Where a drone's aileron begins, the wing beside it is cut open and needs an end wall; two per aircraft, 200 a year. The wall's outer face is the datum plane, 1 mm from the aileron's end. The room between the bonded skins is 21 mm high at 16 ahead of the hinge line, 18 at the hinge and 8 at 41 behind it, and the skins meet 70 behind. Ahead of the aileron a printed channel closes the wing; it begins 1 mm outboard of the datum, and its front wall lies 10.5 to 13.7 ahead of the hinge line. The aileron's hinge wire, 2 mm thick, ends against this face at mid-height, and fitting the wing tip may push it with about 10 N.

The part has two jobs: close the wing and stop the wire. It is a solid plate without windows, because the wire must land on material, and an open wall would let in water.

Birch plywood 3 mm thick, cut by laser, bonds to both skins along its edges. Across the 18 mm between them, 10 N gives 45 N mm of bending, under 2 MPa in a strip as wide as it is long. Thinner sheet would hold, but 3 mm gives the glue an edge to grip.

The rib runs 77 mm along the chord, from 16 ahead of the hinge line to 61 behind it. Its upper and lower edges follow the section as smooth arcs, 0.15 clear of each skin for glue. It stops where the room is 2.5 high and its own tip 2.2, short of the thin trailing edge. A rib that ended where the room is 8 high would leave an open wedge 29 long behind it, which lets in water. Two small gaps remain that would let it in too: the last 9 mm of that wedge, and ahead of the hinge line a 1 mm slot between rib and channel, which a thicker rib can't close because it would touch the aileron. Thickened epoxy fills both, the wedge 3 mm deep and flush with the outer face, and the upper skin is pressed into it while it is wet. What squeezes out into the aileron's bay is wiped off, so that the aileron keeps its 1 mm. The flat shape fits either wing.

The part in CadQuery (millimetres):

```python
"""Hinge rib. It closes the wing beside the aileron, and is the stop for its pin.

It is drawn about the aircraft's origin: x runs aft, y up, z along the span. The hinge line passes through x = 279, y = 244.3.
The outer face, the datum, is z = 3 on the left wing and z = 0 on the right."""

import math
import cadquery as cq

SKIN = 1
BOOM_X, SADDLE, TIP_X = 500, 35, 1420
CAMBER, INCIDENCE, THICK = 3, 2, 12.5
WING_EDGE = 2 * SKIN  # thickness of trailing edges
OUTBOARD = (BOOM_X + SADDLE, 22, 245, 338, THICK)
AT_TIP = (TIP_X, 105, 253, 217, THICK)
RIB = 3
HINGE_RIB_X = 797
CORE_GLUE = 0.15
HINGE_RIB = (263, 340)  # its front and rear end; thickened epoxy fills the last 9 to the trailing edge, and the slot to the channel
FAR = 700


def station_at(a, b, x):
    """The row at x on the straight taper through rows a and b."""
    return tuple(u + (v - u) * (x - a[0]) / (b[0] - a[0]) for u, v in zip(a, b))


def foil_point(station, f, side):
    """The point at fraction f of the chord, on the upper face (1), the lower face (-1) or the mean line (0)."""
    _, y, z, chord, thick = station
    rise = CAMBER / 100 * chord * 6.2 * f * (1 - f) * (1 - 0.8 * f + 0.2 * f * f) + side * (thick / 200 * chord * fullness(f) + f * WING_EDGE / 2)
    a = math.radians(INCIDENCE)
    return cq.Vector(y + f * chord * math.cos(a) + rise * math.sin(a), z - f * chord * math.sin(a) + rise * math.cos(a))


def fullness(f):
    """Thickness of a NACA four-digit section at fraction f of its chord, 1 where it is thickest."""
    return abs(2.969 * math.sqrt(f) - 1.26 * f - 3.516 * f ** 2 + 2.843 * f ** 3 - 1.036 * f ** 4)


def foil_points(station, wall, aft, steps=12):
    """Points round the room in an aerofoil from its lower rear end, which is at the fraction aft."""
    point = lambda u: foil_point(station, u * u, math.copysign(1, u))
    end, points = math.sqrt(aft), []
    for k in range(-steps, steps + 1):
        u = end * k / steps
        along = (point(min(u + 0.002, 1)) - point(max(u - 0.002, -1))).normalized()
        p = point(u) + cq.Vector(along.y, -along.x) * wall
        points.append((p.x, p.y))
    return points


start, end = HINGE_RIB

station = station_at(OUTBOARD, AT_TIP, HINGE_RIB_X + RIB)
points = foil_points(station, SKIN + CORE_GLUE, (end - station[1]) / station[3], steps=24)

profile = cq.Workplane("XY").moveTo(*points[0])
for k in range(0, len(points) - 1, 2):
    profile = profile.threePointArc(points[k + 1], points[k + 2])

front = cq.Workplane("XY").rect(2 * start, 2 * FAR).extrude(RIB)
result = profile.close().extrude(RIB).cut(front)
```
